- Hinge end of the left front arm of a small folding quadcopter. It joins the arm to a steel shaft and swings 156.5° with it.
- Datum: fold axis z, outward from the hull's hinge face; x rearward, y up.
- Hull side: round recess, 15.8 mm across. A fixed steel plate lies 0.2 mm below z = 0, with a sleeve 4.6 mm across up to z = 2.05 and two stop ears (radii 4.5 to 6.2, top at 1.85). Stop faces: 75° from x with the arm open, 261.5° folded.
- Shaft head: 4 (x) by 6 (y), from z = 2.05 to 6.5, tapped M1.6 through along y at z = 4.3.
- Arm: oval bore 14.2 x 8.0, centred at (-7.0, -0.6, 8.2), running along (-0.80, -0.16, 0.58), its long axis along (0.60, -0.08, 0.79).
- Leads of 1.75 and 0.8 mm come from the hull at x = 4.5, y = -0.7 and 0.8, and go on into the arm.
- A hard landing and the hinge's detent together press it on the open stop with 0.7 N m.
- 60,000 a year.

The part has to turn a round hinge face into an oval tube that leaves at 55° to the axis. I loft it from a 15 mm disc to the arm's outline, so there is no step where the load turns.

The stop faces are 186.5° apart and the swing is 156.5°, so a 30° block fits between them. I leave it standing in a cup 2 mm deep, joined to floor and rim. 0.7 N m at 5.35 mm radius is about 130 N; over 1.7 x 1.85 mm that is 42 MPa, which glass-filled nylon takes for the moment of a landing.

The shaft's head sits in a socket with 0.06 mm of play. Two screws, from above and below, enter it through walls about 1.2 mm thick. The leads climb over the head in a tunnel and leave through a hollow spigot, 2 to 5 mm long, bonded in the arm.

PA6-GF30 is injection moulded; the hinge-side hollows all open one way, along the axis. Two walls need care to fill. The pocket where the leads enter goes out to x = 5.7; straight to its deep end, z = 6.3, it would leave under 0.2 mm of outer wall, where this nylon needs about 0.8 mm. So the pocket's outer wall slopes in from x = 5.65 at z = 4.5 to x = 4.8 at z = 6.3, which leaves over 0.8 mm; the leads still pass, as their tunnel only starts at x = 4.2. That tunnel also rises less steeply than the spigot: at the tip of a spigot cut square at 5 mm, its floor would be at z = 5.35 and the spigot's edge nearest the hull at z = 5.37, so the wall between them would run out to nothing. The spigot's end is therefore cut on a slant, from 5 mm long at the edge farthest from the hull to 2 mm at the nearest, which leaves about 0.8 mm of wall all round. That costs 30% of the bond: it is 3.5 mm long on average and 37 mm round, about 130 mm².

The part in CadQuery (millimetres):

```python
"""Left front root: the hinge end of the arm.

It is drawn in the hull's frame: x from the middle to the aircraft's left, y rearward, z up from the belly. The brief's datum is the plane FRONT_AT.
"""

import math
import cadquery as cq

DRAFT = 1.0
FRONT_HINGE, FRONT_SKEW, FRONT_FOLD = (31.7, 23, 18.5), 34.4, 156.5  # middle of the root's face; the axis lies that far behind x
ROOT_D, ROOT_SCREW_Z, ROOT_SEAT = 15, 4.3, 4.2
FRONT_SEAM = (42.4, 21.9, 17.9)  # where the arm meets its root
FRONT_MOTOR, FRONT_CANT = (110.5, -1.1, 11.5), (10, 2)  # top of the motor's cup; lean forward and outward
FRONT_TUBE = (7.9, 4.8, 2.6, 0.24, 4.7, -2.4)  # half width, half height, fullness, rise of the leading edge; where it points: under the cup's rim, and aside
ARM_WALL, SPIGOT = 0.8, 5
SHAFT_HEAD = (4, 6)
JOURNAL_D, JOURNAL_TOP = 4.6, 2.05  # the cam plate's sleeve, which the front shaft runs in
STOP_R = (4.5, 6.2)
BLOCK_ARC = 30
CUP_FLOOR = 2
STOP_FACE = 180 - (FRONT_FOLD + BLOCK_ARC) / 2  # where an ear meets the block, from the plate's rear
FRONT_CAM_TURN = (FRONT_FOLD - 180) / 2  # of the front plate
CLEAR = 1.8
HEAD_ROOM = 3.2


def tan(angle):
    return math.tan(math.radians(angle))


def polar(radius, angle):
    return radius * math.cos(math.radians(angle)), radius * math.sin(math.radians(angle))


def rounded(at, x0, x1, y0, y1, r, inset=0.0):
    """A rectangle on the workplane at, its corners rounded by r, moved inward by inset."""
    x0, x1, y0, y1, r = x0 + inset, x1 - inset, y0 + inset, y1 - inset, r - inset
    return (
        at.moveTo(x0 + r, y0)
        .lineTo(x1 - r, y0)
        .tangentArcPoint((r, r))
        .lineTo(x1, y1 - r)
        .tangentArcPoint((-r, r))
        .lineTo(x0 + r, y1)
        .tangentArcPoint((-r, -r))
        .lineTo(x0, y0 + r)
        .tangentArcPoint((r, -r))
        .close()
        .val()
    )


def spaced(line, count):
    """count + 1 points at even steps along a run of points."""
    run = [0]
    for a, b in zip(line, line[1:]):
        run.append(run[-1] + (b - a).Length)
    spots, i = [line[0]], 0
    for k in range(1, count):
        s = run[-1] * k / count
        while run[i + 1] <= s:
            i += 1
        spots.append(line[i] + (line[i + 1] - line[i]) * ((s - run[i]) / (run[i + 1] - run[i])))
    return [*spots, line[-1]]


def ring(a, b, n, count=24):
    """Points round an oval of half-axes a and b; n is 2 for an ellipse and more for a fuller shape."""
    fine = [cq.Vector(*(size * math.copysign(abs(v) ** (2 / n), v) for size, v in zip((a, b), polar(1, k / 2)))) for k in range(721)]
    return spaced(fine, count)[:-1]


def skin(grid, ruled=False):
    """A solid through closed sections of points."""
    curves = [cq.Edge.makeSpline(row, periodic=True, parameters=list(range(len(row) + 1))) for row in grid]
    return cq.Solid.makeLoft([cq.Wire.assembleEdges([curve]) for curve in curves], ruled)


def motor_frame(at, cant, seam):
    """z is the rotor's axis and x runs outward along the arm."""
    up, out = cq.Vector(tan(cant[1]), -tan(cant[0]), 1).normalized(), cq.Vector(at) - cq.Vector(seam)
    return cq.Plane(cq.Vector(at), out - up * out.dot(up), up)


FRONT_AT = cq.Plane(
    cq.Vector(FRONT_HINGE), cq.Vector(*polar(1, FRONT_SKEW + 90), 0), cq.Vector(*polar(1, FRONT_SKEW), 0)
)  # z is the axis, x rearward, y up
FRONT_ARM_AT = motor_frame(FRONT_MOTOR, FRONT_CANT, FRONT_SEAM)


def oval(x, half, top, bottom, mid, n, rise, y=0.0):
    """A section across an arm; its widest line lies at mid and rises toward the leading edge."""
    return [
        cq.Vector(x, y + p.x, mid + p.y * ((top - mid) if p.y > 0 else (mid - bottom)) / ((top - bottom) / 2) - rise * p.x)
        for p in ring(half, (top - bottom) / 2, n)
    ]


def tube_row(run, inset=0.0, taper=0.009):
    """The tube's section at run from its seam, in the frame of its motor."""
    half, high, n, rise, drop, aside = FRONT_TUBE
    seam = FRONT_ARM_AT.toLocalCoords(cq.Vector(FRONT_SEAM))
    x, less = seam.x + run, inset + taper * run
    mid = -drop + (seam.z + drop) * x / seam.x
    return x, half - less, mid + high - less, mid - high + less, mid, n, rise, aside * (1 - x / seam.x)


def tube_way():
    a, b = tube_row(0), tube_row(1)
    return cq.Vector(1, b[7] - a[7], b[4] - a[4]).normalized()


def front_root_grid():
    """Sections that turn from the round face on the hinge to the arm's wing."""
    disc = [FRONT_AT.toWorldCoords(p) for p in ring(ROOT_D / 2, ROOT_D / 2, 2)]
    seam = [FRONT_ARM_AT.toWorldCoords(p) for p in oval(*tube_row(0))]
    out = FRONT_ARM_AT.toWorldCoords(tube_way()) - FRONT_ARM_AT.origin
    return [
        [
            a * ((1 + 2 * t) * (1 - t) ** 2)
            + b * (t * t * (3 - 2 * t))
            + (FRONT_AT.zDir * (1.15 * t * (1 - t) ** 2) + out * (t * t * (t - 1))) * (b - a).Length
            for a, b in zip(disc, seam)
        ]
        for t in (k / 8 for k in range(9))
    ]


def front_root_pocket():
    """The leads' way in from the hull; its outer wall slopes in at the deep end, where the skin closes in."""
    sections = [
        rounded(cq.Workplane("XY", origin=(0, 0, z)), 2.9, x, -2.1, 1.5, 0.6, inset)
        for x, z, inset in ((5.7, -1, 0), (5.7, 4.5, 0.05), (4.86, 6.3, 0.06))
    ]
    return cq.Workplane(obj=cq.Solid.makeLoft(sections, True))


def front_root_sockets():
    """What opens toward the hull: the socket for the shaft's head, the leads' way, and a cup for the plate's ears and the leads, which leaves the stop block standing."""
    block = STOP_FACE + FRONT_CAM_TURN
    head = (
        cq.Workplane("XY", origin=(0, 0, -1))
        .rect(SHAFT_HEAD[0] + 0.06, SHAFT_HEAD[1] + 0.06)
        .extrude(7.55)
        .edges("|Z")
        .fillet(0.2)
    )
    journal = cq.Workplane("XY", origin=(0, 0, -1)).circle((JOURNAL_D + 0.2) / 2).extrude(JOURNAL_TOP + 1.1)
    r1 = STOP_R[1] + 0.15
    cup = (
        cq.Workplane("XZ")
        .polyline([(1, -1), (r1, -1), (r1, CUP_FLOOR), (1, CUP_FLOOR)])
        .close()
        .revolve(360 - BLOCK_ARC, (0, 0, 0), (0, 1, 0))
        .rotate((0, 0, 0), (0, 0, 1), block + BLOCK_ARC)
    )
    sections = [
        rounded(cq.Workplane("XY", origin=(0, 0, z)), -5.8, -3.1, -2.2, 2.2, 0.8, (z + 1) * tan(DRAFT))
        for z in (-1, 4.4)
    ]
    return [head, front_root_pocket(), journal, cup, cq.Workplane(obj=cq.Solid.makeLoft(sections, True))]


def front_root_tunnel():
    """The leads' way over the shaft's head and out through the spigot."""
    sections = [
        rounded(cq.Workplane("YZ", origin=(x, 0, 0)), y0, y1, z0, z1, 0.5)
        for x, y0, y1, z0, z1 in ((4.2, -1.3, 1.5, 5.6, 7.3), (-1.5, -2.4, 1.55, 5.5, 11.4), (-30, -3.4, 1.85, 5.2, 14))
    ]
    return cq.Workplane(obj=cq.Solid.makeLoft(sections, True))


def front_spigot():
    """The spigot that goes into the tube's bore."""
    rows = [oval(*tube_row(run, ARM_WALL + 0.04)) for run in (-0.5, SPIGOT)]
    return skin([[FRONT_ARM_AT.toWorldCoords(p) for p in row] for row in rows], ruled=True)


def front_spigot_slant():
    """What is cut off the spigot's end: 3 mm at the edge nearest the hull, where the tunnel would break out, and nothing at the farthest."""
    end = tube_row(SPIGOT)[0]
    return (
        cq.Workplane(FRONT_ARM_AT)
        .polyline([(end + 0.3, 8.4), (end - 3.3, -8.4), (end + 1, -8.4), (end + 1, 8.4)])
        .close()
        .extrude(8, both=True)
    )


def root_screws():
    """The two screws' holes, each with room for its head."""
    return (
        cq.Workplane("XY", origin=(0, 0, ROOT_SCREW_Z))
        .polyline([
            (0, ROOT_SEAT - 2),
            (CLEAR / 2, ROOT_SEAT - 2),
            (CLEAR / 2, ROOT_SEAT),
            (HEAD_ROOM / 2, ROOT_SEAT),
            (HEAD_ROOM / 2 + 5 * tan(DRAFT), ROOT_SEAT + 5),
            (0, ROOT_SEAT + 5),
        ])
        .close()
        .revolve(360, (0, 0, 0), (0, 1, 0))
        .mirror("XZ", union=True)
    )


def make_left_front_root():
    root = cq.Workplane(obj=skin(front_root_grid())).union(cq.Workplane(obj=front_spigot()), clean=False)
    root = root.cut(front_spigot_slant(), clean=False)
    for hollow in (*front_root_sockets(), front_root_tunnel(), root_screws()):
        root = root.cut(cq.Workplane(obj=hollow.val().moved(FRONT_AT.location)), clean=False)
    return root


result = make_left_front_root()
```
